A small gear wheel is needed for the third of five reductions in a valve actuator, counted from the output.

- Driving pinion: 12 teeth, module 0.6, 20 degrees, shift +0.3, 7.3 mm long, case-hardened; centre distance 20.7 mm, ratio 4.75.
- Its shaft has a case-hardened knurl, 8.05 mm over the crests and 6 mm long, behind the face of a larger pinion. A 7.95 mm pilot leads up to it. The wheel is pushed on along the shaft and never comes off.
- Torque: 2.6 N m rated, 3.6 N m at the peak.
- Life: 36,500 strokes, with about 4 turns of this wheel in each.
- Greased for life.
- Quantity: 2,000 a year.

With 36,500 strokes of 4 turns, each tooth meets the pinion only some 150,000 times. Contact pressure is about 980 MPa at the rated torque and 1,150 at the peak. Tempered 42CrMo4 should bear that for so few contacts, which a life test has to confirm. It saves hardening and the grinding that follows.

The softer bore also suits the shaft: the hard knurl bites into it. At 3.6 N m the bore's surface carries 900 N on the 136 mm² between its chamfers, or 6.6 MPa. So the wheel needs neither key nor hub. It is a plain disc 6 mm thick, turned and reamed to 8 mm from bar, then hobbed with 57 teeth. Both edges of the bore are chamfered, so it can go on either way round.

The model, in CadQuery:

```python
"""Middle wheel."""

import math
import cadquery as cq

EDGE_BREAK = 0.3


def polar(centre, distance, angle):
    return centre[0] + distance * math.cos(math.radians(angle)), centre[1] + distance * math.sin(math.radians(angle))


SHIFT = 0.3
BACKLASH = 0.05
PRESSURE_ANGLE = 20


def tip_d(module, teeth, shift):
    return module * (teeth + 2 + 2 * shift)


def toothed(module, teeth, shift):
    """Involute spur teeth with round roots, one tooth on +x."""
    alpha, pitch_r = math.radians(PRESSURE_ANGLE), module * teeth / 2
    base, tip = pitch_r * math.cos(alpha), tip_d(module, teeth, shift) / 2
    root = tip - 2.25 * module
    thickness = module * (math.pi / 2 + 2 * shift * math.tan(alpha)) - BACKLASH

    def half(r):
        roll = math.acos(min(base / r, 1))
        return math.degrees(thickness / (2 * pitch_r) + math.tan(alpha) - alpha - math.tan(roll) + roll)

    foot = root + 0.2 * module
    radii = [foot + (tip - foot) * k / 4 for k in range(5)]
    gear = cq.Workplane("XY").moveTo(*polar((0, 0), foot, -half(foot)))
    for k in range(teeth):
        at, step = 360 * k / teeth, 360 / teeth
        rise, fall = ([polar((0, 0), r, at + way * half(r)) for r in radii] for way in (-1, 1))
        gear = (
            gear.spline(rise[1:], includeCurrent=True)
            .threePointArc(polar((0, 0), tip, at), fall[-1])
            .spline(fall[-2::-1], includeCurrent=True)
            .threePointArc(polar((0, 0), root, at + step / 2), polar((0, 0), foot, at + step - half(foot)))
        )
    return gear.close()


module, wheel, width = 0.6, 57, 6
bore = 8

result = (
    toothed(module, wheel, -SHIFT)
    .extrude(width)
    .faces(">Z")
    .workplane(origin=(0, 0, 0))
    .hole(bore)
    .edges(cq.selectors.BoxSelector((-1, -1, -1), (1, 1, width + 1)))
    .chamfer(EDGE_BREAK)
)
```
